Lengths run aft from the front of the first ballast bar, heights from the bars' top.

- Keeps five steel ballast bars together, so that they slide as one under the chassis deck of a robotic fish when it is trimmed level: 6 mm forward, 14 mm aft.
- Bars: side by side, each 15 mm thick and 68 mm wide at the top, narrowing downward; M5 threads 23 mm to each side. 1.1 kg in all.
- Deck: flat, 2.5 mm above the bars. M5 screws come down through slots in it and clamp the stack.
- Hull screws: one M5 tip from each flank, 41 mm aft and 11 mm down, reaching in to 37 mm from the centre plane. At any trim they must keep the chassis from lifting or rolling, even with the fish upside down.
- The hull passes 41.5 mm from the centre plane.
- Dry inside; 20 a year.

The part has two jobs: a flat plate that spaces five bars, and two side walls that catch the hull's screws. Folded sheet does both in one piece, so it is laser-cut from 2.5 mm aluminium 5052-H32, which fills the gap between bars and deck.

The plate is 75 mm long, the length of the five bars, with ten 5.5 mm holes on the bars' threads. Tightening the screws clamps deck, carrier and bars together.

A skirt 38 mm long folds down at each side. Its outer face is 40.5 mm from the centre plane, 1 mm clear of the hull, and the screw's tip reaches right through it.

Each skirt has a slot 6 mm wide with 20 mm between the centres of its ends, so the tip stays inside over the whole trim travel. That leaves 0.5 mm of play above and below the screw: enough to slide, too little to roll. About 5 mm of sheet remains under the slot.

CAD program (OpenSCAD, mm):

```openscad
// Ballast carrier. It is clamped between deck and bars, and holds the bars together while they slide. Its underside lies on z = 0, x aft from the nose.

$fn = 96;
eps = 0.01;

CLEAR_5 = 5.5;
DIMPLE_S = 131;
DIMPLE_Y = -36;
FRAME_T = 2.5;
FRAME_BEND_R = 2.5;
FRAME_CORNER_R = 3;
DECK_Y = -22.5;
DECK_HALF = 35.5;
FRAME_X = DECK_HALF + FRAME_BEND_R + FRAME_T;
BALLAST_S = 90;
BALLAST_COUNT = 5;
BALLAST_T = 15;
BALLAST_X = 23;
TRIM = [-6, 14];
BALLAST_STATIONS = [for (k = [0 : BALLAST_COUNT - 1]) BALLAST_S + (k + 0.5) * BALLAST_T];
BALLAST_L = BALLAST_COUNT * BALLAST_T;
BALLAST_Y = DECK_Y - FRAME_T;
SKIRT_S = [108, 146];
SKIRT_Y = -44;
PIN_SLOT_W = 6;
SIDES = [1, -1];

SKIRT_L = BALLAST_Y - FRAME_BEND_R - SKIRT_Y;
SKIRT_END = -FRAME_BEND_R - SKIRT_L;

// Section of a flange that leaves the plate's edge at start and turns 90 degrees down.
module bend_section(start, length) {
    outer = FRAME_BEND_R + FRAME_T;
    translate([start, -FRAME_BEND_R]) {
        intersection() {
            difference() {
                circle(outer);
                circle(FRAME_BEND_R);
            }
            square(outer);
        }
        translate([FRAME_BEND_R, -length])
            square([FRAME_T, length]);
    }
    // root inside the plate
    translate([start - 1, 0])
        square([1, FRAME_T]);
}

// The carrier's flat middle, with x aft from the nose.
module carrier_web() {
    difference() {
        translate([BALLAST_S + FRAME_CORNER_R, -DECK_HALF + FRAME_CORNER_R])
            offset(r = FRAME_CORNER_R)
                square([BALLAST_L - 2 * FRAME_CORNER_R, 2 * (DECK_HALF - FRAME_CORNER_R)]);
        for (s = BALLAST_STATIONS, side = SIDES)
            translate([s, side * BALLAST_X])
                circle(d = CLEAR_5);
    }
}

// The skirts' outline from the side, with rounded lower corners.
module skirt_outline() {
    hull() {
        for (s = [SKIRT_S[0] + FRAME_CORNER_R, SKIRT_S[1] - FRAME_CORNER_R])
            translate([s, SKIRT_END + FRAME_CORNER_R])
                circle(FRAME_CORNER_R);
        translate([SKIRT_S[0], 0])
            square([SKIRT_S[1] - SKIRT_S[0], FRAME_T + 1]);
    }
}

module skirts() {
    intersection() {
        translate([SKIRT_S[0] - 1, 0, 0])
            rotate([90, 0, 90])
                linear_extrude(SKIRT_S[1] - SKIRT_S[0] + 2)
                    for (m = [0, 1])
                        mirror([m, 0])
                            bend_section(DECK_HALF, SKIRT_L);
        rotate([90, 0, 0])
            linear_extrude(2 * FRAME_X + 2, center = true)
                skirt_outline();
    }
}

difference() {
    union() {
        linear_extrude(FRAME_T)
            carrier_web();
        skirts();
    }
    // slots for the flank screws' tips
    rotate([90, 0, 0])
        linear_extrude(2 * (FRAME_X + eps), center = true)
            hull()
                for (t = TRIM)
                    translate([DIMPLE_S - t, DIMPLE_Y - BALLAST_Y])
                        circle(d = PIN_SLOT_W);
}
```
